A small box on the robot's elbow holds a valve and a terminal board, 24 V and air only, so it needn't be sealed. Design its lower half. x runs forward from the elbow axis, y to the left, z up from your underside.

- Below: a support plate with screws at x 124 and 164, y ±36 (M6), and x 322, y ±48 (M5). It has an 11 mm hole under each of the valve's screws.
- Valve: M4 screws from above at x 268 and 300, y 24.
- Board: four pressed-in standoffs, 4.2 mm holes, 48 mm square about x 206, y −22.
- Lid: side walls 126 mm apart inside, top resting at z 108. M4 screws at x 103 and 347, y ±45.
- An M25 cable gland in each end.

Keep within x 40 to 380. Our tumbler takes parts up to 300 mm. We need 400 a year.

The lid brings the side walls, so the tray can be a single strip with its ends bent up. At 122 mm wide it slips between the lid's walls with 2 mm on either side.

Five bends in 2 mm DC01 make floor, ends and two inward lips, 26 mm wide, on which the lid rests. The rear end leans, and the front end has a slanted foot. All bends have a 2 mm inner radius. Laser cutting and bending need no tools of our own at this volume.

An M4 thread in 2 mm of sheet would have fewer than three turns, so the lid's and valve's screws get clinch nuts in 5.4 mm holes. The valve's nuts stand 2.5 mm below the floor, in the support plate's 11 mm holes. Each end has a 25.5 mm hole for its gland.

The tray is 310 mm long, too long for the tumbler. Its edges are brushed by hand before powder coating.

The model, in FreeCAD:

```python
"""Box tray."""

import math
import FreeCAD as App
import Part
from FreeCAD import Vector

CLEARANCE = {3: 3.4, 4: 4.5, 5: 5.5, 6: 6.6, 8: 9, 10: 11, 12: 13.5, 16: 17.5, 20: 22}


def four(x, y):
    return [(x, y), (-x, y), (-x, -y), (x, -y)]


def about(middle, points):
    return [(middle[0] + u, middle[1] + v) for u, v in points]


BOX_SCREWS = [(x, y) for x in (124, 164) for y in (-36, 36)]
SHEET = 2
BOARD_HOLES = four(24, 24)
BOX_WIDTH, BOX_LIP = 130, 26
BOX_SIDE = [(52, 0), (335, 0), (362, 40), (362, 110), (88, 110)]  # x along the forearm, height
BRACKET_SCREWS = [(322, -48), (322, 48)]
BOX_LID_SCREWS = [(x, y) for x in (103, 347) for y in (-45, 45)]
BOX_BOARD_AT, VALVE_AT, VALVE_SCREWS = (206, -22), (284, 24), [(-16, 0), (16, 0)]
CLINCH_HOLE = 5.4
GLAND_HOLE, REAR_GLAND, FRONT_GLAND = 25.5, (30, 52), (-28, 62)  # y, height; the rear one's is measured along the leaning end


def outline(points):
    """A face through (point, corner radius)."""
    ends, arcs = [], []
    for k, (here, radius) in enumerate(points):
        back = (points[k - 1][0] - here).normalize()
        on = (points[(k + 1) % len(points)][0] - here).normalize()
        half = back.getAngle(on) / 2
        start, end = (here + way * (radius / math.tan(half)) for way in (back, on))
        ends.append((start, end))
        if radius:
            middle = here + (back + on).normalize() * (radius * (1 / math.sin(half) - 1))
            arcs.append(Part.Arc(start, middle, end).toShape())
        else:
            arcs.append(None)
    edges = []
    for k, arc in enumerate(arcs):
        if arc:
            edges.append(arc)
        edges.append(Part.LineSegment(ends[k][1], ends[(k + 1) % len(ends)][0]).toShape())
    return Part.Face(Part.Wire(edges))


def drilled(points, d, normal=Vector(0, 0, 1)):
    """Cutters through the sheet, from points on the face that looks along the normal."""
    return [Part.makeCylinder(d / 2, SHEET + 2, p + normal, normal * -1) for p in points]


def level(points, z):
    return [Vector(x, y, z) for x, y in points]


def folded(path, width):
    """A strip of sheet bent along its outside corners, with the metal to the left of the path and an inner radius of one thickness."""
    outer = [Vector(x, -width / 2, z) for x, z in path]
    ways = [(b - a).normalize() for a, b in zip(outer, outer[1:])]
    lefts = [Vector(-w.z, 0, w.x) for w in ways]
    inner = []
    for p, before, after in zip(outer, lefts[:1] + lefts, lefts + lefts[-1:]):
        left = (before + after).normalize()
        inner.append(p + left * (SHEET / left.dot(before)))
    bent = []
    for line, radius in ((outer, 2 * SHEET), (inner, SHEET)):
        bent.append([(line[0], 0), *((p, radius) for p in line[1:-1]), (line[-1], 0)])
    return outline(bent[0] + bent[1][::-1]).extrude(Vector(0, width, 0))


(REAR_LOW, FRONT_LOW, FRONT_KINK, FRONT_HIGH, REAR_HIGH), BOX_TOP = BOX_SIDE, BOX_SIDE[-1][1]
TRAY_PATH = [
    (REAR_HIGH[0] + BOX_LIP, BOX_TOP - SHEET),
    (REAR_HIGH[0], BOX_TOP - SHEET),
    REAR_LOW,
    FRONT_LOW,
    FRONT_KINK,
    (FRONT_HIGH[0], BOX_TOP - SHEET),
    (FRONT_HIGH[0] - BOX_LIP, BOX_TOP - SHEET),
]
TRAY_WIDTH = BOX_WIDTH - 4 * SHEET
TRAY_SLOPE = Vector(REAR_HIGH[0] - REAR_LOW[0], 0, BOX_TOP - SHEET).normalize()
TRAY_REAR = Vector(REAR_LOW[0], REAR_GLAND[0], 0) + TRAY_SLOPE * REAR_GLAND[1]
TRAY_FRONT = Vector(FRONT_HIGH[0], *FRONT_GLAND)

tray = folded(TRAY_PATH, TRAY_WIDTH)
holes = drilled([TRAY_REAR], GLAND_HOLE, Vector(-TRAY_SLOPE.z, 0, TRAY_SLOPE.x))
holes += drilled([TRAY_FRONT], GLAND_HOLE, Vector(1, 0, 0))
holes += drilled(level(BOX_SCREWS, SHEET), CLEARANCE[6])
holes += drilled(level(BRACKET_SCREWS, SHEET), CLEARANCE[5])
holes += drilled(level(about(BOX_BOARD_AT, BOARD_HOLES), SHEET), 4.2)  # for clinch standoffs
holes += drilled(level(about(VALVE_AT, VALVE_SCREWS), SHEET), CLINCH_HOLE)
holes += drilled(level(BOX_LID_SCREWS, BOX_TOP - SHEET), CLINCH_HOLE)

result = tray.cut(holes)
Part.show(result)
```
